Our resin bottle hangs mouth down in the printer, so its base points up. I need the piece that joins a grip to that base.

Datum: centre of the bottle's base, z upwards, in mm. The bottle is aluminium, 0.8 thick and 86 in diameter, with a 4 radius round its base. An air valve sits in the middle of the base; its flange is 10 across and 1 high and must stay free. Above your piece comes a separate round grip cap. Its open rim is 87 inside and 91 outside, and should rest at z 1.4, centred by your piece and fixed to it for good.

Keep within 52 of the axis, where the holder's back plate stands, and above z -123.6, where the guide sleeve ends.

The operator lifts the full bottle by the cap, about 18 N, and may do it roughly. Resin will run over it. Figure on 300 a year.

The cup is glued over the bottle's base, because a thin aluminium bottle offers nothing to screw into. It is moulded in gloss black ABS. Its shape leaves an open-and-shut tool without slides, which keeps the tool affordable at 300 a year. The resin is a weak spot: uncured acrylates can craze ABS under stress. Before the tool is cut, a glued ABS sample must be soaked in the resin under load; if it crazes, the cup has to be moulded in PBT.

The skirt reaches 48.6 mm down the bottle. That gives about 12,000 mm² for glue, so the 18 N lift hardly loads it. The flat crown sets the cup square. Its bore is 86.2 mm at the crown and opens by 1 degree of draft towards the mouth. The gap round the bottle so grows from 0.1 mm to 0.95 mm, and the glue must be one that fills it, such as a thick two-part epoxy. Walls and crown are 1.4 mm thick, which sets the cap's rim at the height asked for.

A 12 mm hole in the crown clears the valve's flange, which stays below the surface. Round the crown stands a ring, 86.7 mm outside, 1 mm wide and 2.5 mm high. It centres the 87 mm cap with 0.15 mm of play all round.

The model, in OpenSCAD:

```openscad
// Base cup. Bonded over the bottle's base at z = 0; the ring on it locates the vent cap.

$fn = 192;

BOTTLE_D = 86;
VENT_ZS = [549, 599, 630];
VENT_D = 91;
CUP_WALL = 1.4;
VENT_WALL = 2;
AIR_HOLE = 6;
BASE_Z = VENT_ZS[1] - CUP_WALL;
DRAFT = 1;  // degrees, on moulded walls
LEAN = tan(DRAFT);
ROOT_R = 0.7;  // at the foot of moulded ribs
ARC_STEPS = 16;

function unit(v) = v / norm(v);

// The points of an arc that rounds the corner between two neighbours.
function bend(before, corner, after, radius) =
    let (
        a = unit(before - corner),
        b = unit(after - corner),
        half = acos(a * b) / 2,
        inward = unit(a + b),
        centre = corner + inward * radius / sin(half),
        middle = atan2(-inward[1], -inward[0]),
        sweep = sign(cross(a, b)) * (90 - half)
    )
    [for (i = [0 : ARC_STEPS])
        let (angle = middle + sweep * (1 - 2 * i / ARC_STEPS))
        centre + radius * [cos(angle), sin(angle)]];

// A polygon through corners [u, v], or [u, v, radius] where they are rounded.
module outline(corners) {
    n = len(corners);
    points = [for (c = corners) [c[0], c[1]]];
    polygon([
        for (k = [0 : n - 1])
            each len(corners[k]) > 2
                ? bend(points[(k + n - 1) % n], points[k], points[(k + 1) % n], corners[k][2])
                : [points[k]]
    ]);
}

// Revolves corners [r, z] about the z axis.
module turned(profile) {
    rotate_extrude() outline(profile);
}

r = BOTTLE_D / 2 + 0.1;
mouth = VENT_ZS[0] - BASE_Z;
ring = VENT_D / 2 - VENT_WALL - 0.15;
top = CUP_WALL + 2.5;
wide = r - LEAN * mouth;

turned([
    [wide, mouth],
    [wide + CUP_WALL, mouth],
    [r + CUP_WALL - LEAN * CUP_WALL, CUP_WALL],
    [ring, CUP_WALL, 0.15],
    [ring, top],
    [ring - 1, top],
    [ring - 1, CUP_WALL, ROOT_R],
    [AIR_HOLE, CUP_WALL],
    [AIR_HOLE, 0],
    [r, 0, ROOT_R]
]);
```
